- Carries an idler gear from one tape reel to the other when the drive reverses.
- Datum: the drive's axis, at the deck's top face.
- The arm swings round a fixed flange, 8 mm across and 1.4 mm high. An 18-tooth gear turns above it, its underside 1.5 mm up.
- The idler has 26 teeth and the reels 58, all module 1. The reels' axes are 45 mm to either side and 24 mm back.
- The idler runs on a 4 mm pin with a 2.8 mm shank.
- The deck is 1.2 mm thick and has a window, from 7 mm left to 7 mm right and from 17 to 32 mm back, that can limit the swing.
- Up to 4 N on the idler's pin, in fast winding.
- Quantity: 100,000 a year.

The height left under the gear is 1.5 mm, so the arm is a flat stamping in 1.2 mm galvanised steel. The flange is taller than the arm, and the gear therefore rests on the flange and leaves the arm free.

An 8.2 mm hole turns on the flange, in an eye 14 mm wide. The idler's pin is 22 mm out, which is (18 + 26) / 2. There the arm is 9 mm wide, ample for 4 N.

Without a stop, the drive would pull the idler ever deeper into the reel's teeth. The arm's end is therefore bent down into the deck's window as a tab 6 mm wide. It reaches 3.5 mm below the arm, so 2.3 mm past the deck. Bending it down also keeps it clear of the idler, which overhangs it.

The tab meets the window's ends about 7.7° either side of the middle. That is roughly 0.1 mm short of full mesh, so the teeth can't jam.

The model, in FreeCAD:

```python
"""Idler arm."""

import math

import FreeCAD as App
import Part
from FreeCAD import Vector

sheet = 1.2
pin_hole = 2.8
idler_teeth = 26
sun_teeth = 18

idler_arm = (sun_teeth + idler_teeth) / 2
tip = idler_arm + 7 + sheet  # outer face of the folded tab
bend = tip - 2 * sheet  # where the bend starts


def upright_edges(shape, x_min, x_max):
    return [
        e for e in shape.Edges
        if e.BoundBox.ZLength > sheet / 2 and x_min < e.CenterOfMass.x < x_max
    ]


outline = [
    (-7, -7), (7, -7), (12, -4.5), (idler_arm + 4, -4.5),
    (idler_arm + 4, 4.5), (12, 4.5), (7, 7), (-7, 7),
]
points = [Vector(x, y, 0) for x, y in outline]
arm = Part.Face(Part.makePolygon(points + points[:1])).extrude(Vector(0, 0, sheet))
arm = arm.makeFillet(6, upright_edges(arm, -8, 8))
arm = arm.makeFillet(3, upright_edges(arm, 11, 13))
arm = arm.makeFillet(1, upright_edges(arm, idler_arm + 3.9, idler_arm + 4.1))

# The tab, bent down to an inner radius of one sheet thickness
p1 = Vector(idler_arm + 3, -3, 0)
p2 = Vector(bend, -3, 0)
p3 = Vector(tip - sheet, -3, -sheet)
p4 = Vector(tip - sheet, -3, -3.5)
p5 = Vector(tip, -3, -3.5)
p6 = Vector(tip, -3, -sheet)
p7 = Vector(bend, -3, sheet)
p8 = Vector(idler_arm + 3, -3, sheet)

bend_center = Vector(bend, -3, -sheet)
diagonal = Vector(math.sqrt(0.5), 0, math.sqrt(0.5))
inner_mid = bend_center + diagonal * sheet
outer_mid = bend_center + diagonal * (2 * sheet)

profile = Part.Wire([
    Part.makeLine(p1, p2),
    Part.Arc(p2, inner_mid, p3).toShape(),
    Part.makeLine(p3, p4),
    Part.makeLine(p4, p5),
    Part.makeLine(p5, p6),
    Part.Arc(p6, outer_mid, p7).toShape(),
    Part.makeLine(p7, p8),
    Part.makeLine(p8, p1),
])
tab = Part.Face(profile).extrude(Vector(0, 6, 0))

result = arm.fuse(tab).removeSplitter()
result = result.cut(Part.makeCylinder(8.2 / 2, sheet + 2, Vector(0, 0, -1)))
result = result.cut(Part.makeCylinder(pin_hole / 2, sheet + 2, Vector(idler_arm, 0, -1)))

Part.show(result)
```
